- One sheet of the inner stator core of a 400 W servo motor: twelve teeth that carry the coils and face the rotor.
- Sheets are bonded into a 55 mm pack, 110 to a pack; 2.2 million a year.
- The rotor is 28.3 mm across and needs a running gap of 0.35 mm all round.
- Finished coils are pushed onto the teeth from outside. Their openings are 4.1 mm wide, and their inner faces lie 15.35 mm from the axis.
- A yoke ring is then shrunk over the tooth tips. Its notches are 4.1 mm wide with floors 25.09 mm from the axis.
- Peak torque of 3.8 N m puts about 22 N on each tooth. The field alternates at up to 300 Hz.
- Torque ripple should be low.
- The press die gives one piece per stroke.

Coils that slide on from outside need straight teeth, so each is a plain 4 mm bar with 0.1 mm of play in the coil. The teeth end 25.1 mm from the axis, 0.01 mm beyond the notch floors, so the cooled yoke grips every tip.

At the bore a ring joins all twelve. It keeps the teeth in one piece, and one punch cuts the whole 29 mm bore, which the 0.35 mm gap depends on. The ring also lets some flux pass from tooth to tooth, so it is only 0.5 mm wide, equal to the sheet's thickness. The shoes are just 4.6 mm wide and end at 15.3 mm, under the coil. That leaves long, even bridges, which keep the ripple low.

M400-50A strip, 0.5 mm thick, makes 55 mm from 110 sheets. It comes coated with bonding varnish, so the pack needs no rivets or welds. The die pierces the bore first, then cuts the teeth.

The part in CadQuery (millimetres):

```python
"""Star lamination."""

import cadquery as cq

SLOTS = 12
SHEET = 0.5
STATOR_BORE = 29
TOOTH_W, TOOTH_TIP, BRIDGE = 4, 25.1, 0.5
SHOE_W, SHOE_R = 4.6, 15.3  # narrow shoes leave long, even bridges, which keep the ripple low


def star_outline():
    return (
        cq.Sketch()
        .circle(STATOR_BORE / 2 + BRIDGE)
        .parray(TOOTH_TIP / 2, 0, 360, SLOTS)
        .rect(TOOTH_TIP, TOOTH_W)
        .reset()
        .parray(SHOE_R / 2, 0, 360, SLOTS)
        .rect(SHOE_R, SHOE_W)
        .reset()
        .clean()
    )


star = (
    cq.Workplane("XY")
    .placeSketch(star_outline())
    .extrude(SHEET)
    .cut(cq.Workplane("XY").circle(STATOR_BORE / 2).extrude(SHEET, both=True))
)

result = star
```
